- Side wall of a finger's middle segment; covers a driver board and carries off its heat.
- Datum: lower hinge axis at z = 0, z toward the tip, -y the pad side; heights count outward from the segment's flat side.
- Segment: 8 mm half thickness at z = 0, 7 mm at the upper hinge, z = 28. M1.4 threads at (y, z) = (-5.55, 23), (5.55, 23), (-3.4, 20.2). Screw heads: 2.3 mm across, 0.5 mm high.
- Board: 0.1 mm below the flat side. A thermal pad, 8 x 8 mm, sits at (0, 27) and works at 0.4 mm thickness. Solder joints 0.5 mm high fill 8.6 x 6.6 mm round (1.2, 13.6), under 0.05 mm film.
- The lower segment's end, 8 mm in radius, turns at z = 0.
- A screw at (-6.1, 7.85) must stay reachable.
- The next finger is 3 mm away; it may push with 10 N.
- 1,000 a year.

Heat, solder joints and a narrow gap to the next finger all meet in this wall. I cut it from 1 mm 7075 sheet by laser and mill the pockets afterwards.

The outline follows the segment. Its foot is cut to 8.3 mm round the lower hinge, 0.3 mm clear of the turning end, and the front corner is left out up to z = 9.9 so that the screw there can be reached.

A pocket 0.3 mm deep, with the 0.1 mm below it, presses the thermal pad to its 0.4 mm. A second pocket, 0.65 mm deep, leaves 0.7 mm between board and film for joints 0.5 mm high. Only 0.35 mm of metal remains there. Spread over its 9.2 x 7.2 mm, a 10 N push gives about 25 MPa and bends it by a few micrometres, so the joints stay clear.

Three counterbores, 0.5 mm deep, bring the thin heads flush and leave 0.5 mm beneath them.

The part in CadQuery (millimetres):

```python
"""Middle board plate. Y and Z as in the brief; the segment's flat side lies at x = -8, and outward is -X."""

from math import cos, degrees, radians, sin
import cadquery as cq

FINGER_W, PLATE_T = 18, 1
SIDE = FINGER_W / 2 - PLATE_T
MIDDLE_L = 28
CHEEK_R, END_CHEEK_R, CHEEK_GAP = 8, 7, 0.3
MIDDLE_FOOT = 5.9
RECESS_Y = -4.3
RECESS_Z = 9.9
MIDDLE_SCREWS = [(-5.55, 23), (5.55, 23), (-3.4, 20.2)]
PAD_W = 8
SMALL_PAD_L = 8
PAD_POCKET = 0.3
POCKET_PLAY = 0.6
MIDDLE_COOLING = (0, 27)  # centre of the thermal pad
FILM_W = 8.6
FILM_L = 6.6
SOLDER_RELIEF = 0.65
MIDDLE_JOINTS = (1.2, 13.6)
TAPER = degrees((CHEEK_R - END_CHEEK_R) / MIDDLE_L)
CLEAR = 1.6
SINK = 2.5
MICRO_HEAD_H = 0.5
MILL_R = 1.55


def polar(r, angle):
    return r * cos(radians(angle)), r * sin(radians(angle))


def at_x(x):
    return cq.Workplane("YZ", origin=(x, 0, 0))


def milled(centre, width, length, depth):
    """A pocket with rounded corners, sunk from the flat side."""
    return at_x(-SIDE).center(*centre).rect(width, length).extrude(-depth).edges("|X").fillet(MILL_R)


low, high = polar(CHEEK_R, TAPER), polar(END_CHEEK_R, TAPER)

plate = (
    at_x(-SIDE)
    .moveTo(-high[0], MIDDLE_L + high[1])
    .lineTo(-low[0], low[1])
    .lineTo(*low)
    .lineTo(high[0], MIDDLE_L + high[1])
    .threePointArc((0, MIDDLE_L + END_CHEEK_R), (-high[0], MIDDLE_L + high[1]))
    .close()
    .extrude(-PLATE_T)
)
plate = plate.cut(at_x(-SIDE).center(0, MIDDLE_FOOT / 2).rect(20, MIDDLE_FOOT).extrude(-PLATE_T))
plate = plate.cut(at_x(-SIDE).circle(CHEEK_R + CHEEK_GAP).extrude(-PLATE_T))

# front recess
plate = plate.cut(milled(((RECESS_Y - 12) / 2, RECESS_Z / 2), RECESS_Y + 12, RECESS_Z, PLATE_T))

# room for the thermal pads
plate = plate.cut(milled(MIDDLE_COOLING, PAD_W + POCKET_PLAY, SMALL_PAD_L + POCKET_PLAY, PAD_POCKET))

# room for the solder joints of wires and motor pins
plate = plate.cut(milled(MIDDLE_JOINTS, FILM_W + POCKET_PLAY, FILM_L + POCKET_PLAY, SOLDER_RELIEF))

# counterbored clearance holes
screws = at_x(-FINGER_W / 2).pushPoints(MIDDLE_SCREWS)
plate = plate.cut(screws.circle(CLEAR / 2).extrude(PLATE_T))
plate = plate.cut(
    at_x(-FINGER_W / 2).pushPoints(MIDDLE_SCREWS).circle(SINK / 2).extrude(MICRO_HEAD_H)
)

result = plate
```
